Design the mount for a belt-driven generator beside a mower's engine; it must also close the inner side of the belt's guard between generator and crankcase. Take the crankshaft's axis as datum. The generator's axis is 250 mm behind it and 93 mm below, and must move 19 mm forward to lay the belt on and 8 mm back to tension it. The generator has two M10 threads on a 172 mm circle, one 75 degrees above the rearward horizontal and one opposite, and its pulley, 85.5 mm across, has to pass through the mount. The chassis floor is 193 mm below the datum; a bar on it, 30 mm high, has its rear face 160 mm behind. The crankcase reaches 142 mm behind the datum, but only 100 mm from 90 mm below it downward. The guard's outline runs round two circles, with straight lines between them: one of 92 mm radius about the datum, and one of 58 mm radius about a point 248 mm behind it and 93 mm below. The generator weighs 8.5 kg and the belt pulls with about 400 N. Yearly need: 300.

One flat plate can be both mount and guard wall, so I laser-cut it from 6 mm S235 and weld it to the floor. It needs no bends or machining.

The belt's adjustment is cut into the plate. Two slots 11 mm wide take the M10 bolts and allow the 27 mm of travel. Between them a slot 90 mm wide lets the pulley through with about 2 mm on each side, so the generator goes in complete with its pulley.

The plate's foot follows the floor and steps over the bar. Its front edge follows the crankcase about 5 mm away, 147 mm behind the crankshaft and 105 mm lower down, which closes the guard without touching the engine. At least 11 mm of steel is left above the upper bolt slot and below the lower one. The belt's 400 N acts close to the plate, and the welded lower edge carries it into the floor.

The model, in CadQuery:

```python
"""Generator bracket. It reaches forward to the crankcase, and so is the inner wall of the belt's guard.

y points to the machine's rear and z up. The crankshaft's axis is at y = 785, z = 348, and the generator bears on the face x = 0.
"""

from math import cos, radians, sin
import cadquery as cq

CLEAR = {3: 3.2, 4: 4.5, 5: 5.5, 6: 6.6, 8: 9, 10: 11, 12: 13.5, 16: 17.5}
CARCASS = 16
LUG_H = 19
SINK = 1
WHEEL_R = 82
WHEEL_Z = WHEEL_R - SINK + CARCASS + LUG_H
OUTRIGGER = (50, 70, 3)
TUB_T = 4
TUB_Z = WHEEL_Z + OUTRIGGER[1] / 2
FLOOR_Z = TUB_Z + TUB_T
BEARER = (40, 30)
BEARER_SPAN = 280
CRANK = (785, 348)
GENERATOR = (1035, 255)
BRACKET_T = 6
GENERATOR_PCD, GENERATOR_EAR_ANGLE, GENERATOR_TRAVEL = 172, 75, (-19, 8)  # forward to lay the belt on, back to tension it


def ring_of(centre, pcd, count=4, start=45):
    return [(centre[0] + pcd / 2 * cos(radians(start + k * 360 / count)), centre[1] + pcd / 2 * sin(radians(start + k * 360 / count))) for k in range(count)]


def setting_slots(body, points, travel, width):
    """For something that is set between two limits along y."""
    middles = [(u + sum(travel) / 2, v) for u, v in points]
    return body.pushPoints(middles).slot2D(travel[1] - travel[0] + width, width)


GENERATOR_EARS = ring_of(GENERATOR, GENERATOR_PCD, 2, GENERATOR_EAR_ANGLE)

y, z = GENERATOR
bearer_y, bearer_z = CRANK[0] + (BEARER_SPAN + BEARER[0]) / 2, FLOOR_Z + BEARER[1]

# (y, z, corner radius)
outline = [
    (bearer_y, FLOOR_Z, 0),
    (y + 74, FLOOR_Z, 0),
    (y + 74, z + 55, 16),
    (y + 42, z + 100, 16),
    (932, 378, 6),
    (932, 314, 20),
    (890, 254, 20),
    (890, bearer_z, 5),
    (bearer_y, bearer_z, 0),
]

plate = cq.Workplane("YZ").polyline([(u, v) for u, v, _ in outline]).close()
plate = setting_slots(plate, [GENERATOR], GENERATOR_TRAVEL, 90)
plate = setting_slots(plate, GENERATOR_EARS, GENERATOR_TRAVEL, CLEAR[10])
plate = plate.extrude(-BRACKET_T)

for u, v, radius in outline:
    if radius:
        plate = plate.edges(cq.selectors.NearestToPointSelector((-BRACKET_T / 2, u, v))).fillet(radius)

result = plate
```
